- One part is wanted to hold both a cooling fan and a speaker behind the slotted end panel of a robot's base.
- Datum: x from the panel's middle, y inward from a plane 6.5 mm inside the panel's inner face, z from the floor.
- Fan: 80 x 80 x 25 mm, plain holes on a 71.5 mm square, centred on the vents at x = 78, z = 303.5. A 2 mm guard goes behind it.
- Speaker: 50 mm square flange, holes on a 41 mm square, centred on its slots at x = 0, z = 245.
- Upper plate: underside at z = 296, with M4 threads at x = -52 and 20, y = 16. It is cut away from x = 32 to 124 for the fan.
- A cover closes the space above z = 354.
- Load: about 150 g and the fan's vibration. 50 a year.

Fan and speaker face the same panel, so one flat sheet can carry both. The only support is the plate above, and the fan passes up through it.

I laser cut the sheet from 2 mm 5052 and bend one flange, 24 mm deep, that screws under the plate with two M4. The flange runs from x = -62 to 30 and stops 3 mm short of the fan's field, which goes on up through the cut-out to z = 346.5. That field spans x = 33 to 122, inside the plate's opening.

The fan has a 76 mm opening and the speaker a 44 mm one. Below the flange the sheet narrows to a 62 mm tab round the speaker. With 6.5 mm between sheet and panel, button heads 2.2 mm high have room in front.

CAD program (build123d, mm):

```python
"""Fan bracket. Hangs under the upper plate and holds the fan and the speaker behind the vents."""

from build123d import *

CLEAR = {3: 3.4, 4: 4.5, 5: 5.5, 6: 6.6, 8: 9, 12: 13}  # clearance holes


def grid(dx, dy, x=0, y=0):
    """Four spots on a rectangle about x, y."""
    return [(x + i * dx / 2, y + j * dy / 2) for i in (1, -1) for j in (-1, 1)]


VENT_Z = 303.5
SPEAKER_Z = 245
UPPER_Z = 296
FAN = 80
FAN_X = 78
FAN_HOLES = grid(71.5, 71.5)
SPEAKER, SPEAKER_HOLES = 50, grid(41, 41)
BRACKET_T = 2
FAN_BRACKET_SCREWS = [(-52, 16), (20, 16)]
FACE = Plane.XZ  # the sheet's front face: x across, y up, z toward the panel
UP = (0, 0, 1)


def level(z):
    return Plane.XY.offset(z)


def discs(plane, spots, d):
    with BuildSketch(plane) as sketch:
        with Locations(*spots):
            Circle(d / 2)
    return sketch.sketch


def outline(plane, points):
    """Sketch of a polygon; a third number rounds that corner."""
    with BuildSketch(plane) as sketch:
        with BuildLine():
            Polyline(*[p[:2] for p in points], close=True)
        make_face()
        for x, y, r in (p for p in points if len(p) == 3):
            fillet(sketch.vertices().sort_by_distance((x, y, 0))[0], r)
    return sketch.sketch


def bent(plane, points, t, r):
    """Section of sheet t thick with inside radius r. The points run along one face, and the metal lies to their left."""
    path = [Vector(*p) for p in points]
    ways = [(b - a).normalized() for a, b in zip(path, path[1:])]
    near, far = [], []
    for p, a, b in zip(path, [ways[0], *ways], [*ways, ways[-1]]):
        q = p + Vector(-a.Y - b.Y, a.X + b.X) * (t / (1 + a.dot(b)))
        turn = a.cross(b).Z
        radii = [(), ()] if abs(turn) < 1e-9 else [(r + t,), (r,)] if turn > 0 else [(r,), (r + t,)]
        near.append((p.X, p.Y, *radii[0]))
        far.append((q.X, q.Y, *radii[1]))
    return outline(plane, near + far[::-1])


def add_up(sketch, amount, way=UP):
    extrude(sketch, amount, dir=way)


def cut(sketch, amount, way=UP):
    extrude(sketch, amount, dir=way, mode=Mode.SUBTRACT)


def drill(plane, spots, d, depth):
    """Holes that go depth into the plane. A tapped hole is drawn at its major diameter."""
    cut(discs(plane, spots, d), depth, -plane.z_dir)


def moved(spots, by):
    return [(x + by[0], y + by[1]) for x, y in spots]


t, left, step, right = BRACKET_T, -62, FAN_X - FAN / 2 - 5, FAN_X + FAN / 2 + 4
low, high, root = VENT_Z - FAN / 2 - 3, VENT_Z + FAN / 2 + 3, UPPER_Z - 2 * t
with BuildPart() as bracket:
    front = [(left, root), (left, low, 4), (-31, SPEAKER_Z - 29, 4), (31, SPEAKER_Z - 29, 4), (31, low, 4), (right, low, 4), (right, high, 4), (step, high, 4), (step, root)]
    add_up(outline(FACE, front), t, (0, 1, 0))
    add_up(bent(Plane.YZ.offset(left), [(24, UPPER_Z), (0, UPPER_Z), (0, root - 2)], t, t), step - 3 - left, (1, 0, 0))
    drill(FACE, [(FAN_X, VENT_Z)], FAN - 4, t)
    drill(FACE, moved(FAN_HOLES, (FAN_X, VENT_Z)), CLEAR[4], t)
    drill(FACE, [(0, SPEAKER_Z)], SPEAKER - 6, t)
    drill(FACE, moved(SPEAKER_HOLES, (0, SPEAKER_Z)), CLEAR[3], t)
    drill(level(UPPER_Z), FAN_BRACKET_SCREWS, CLEAR[4], t)

result = bracket.part
```
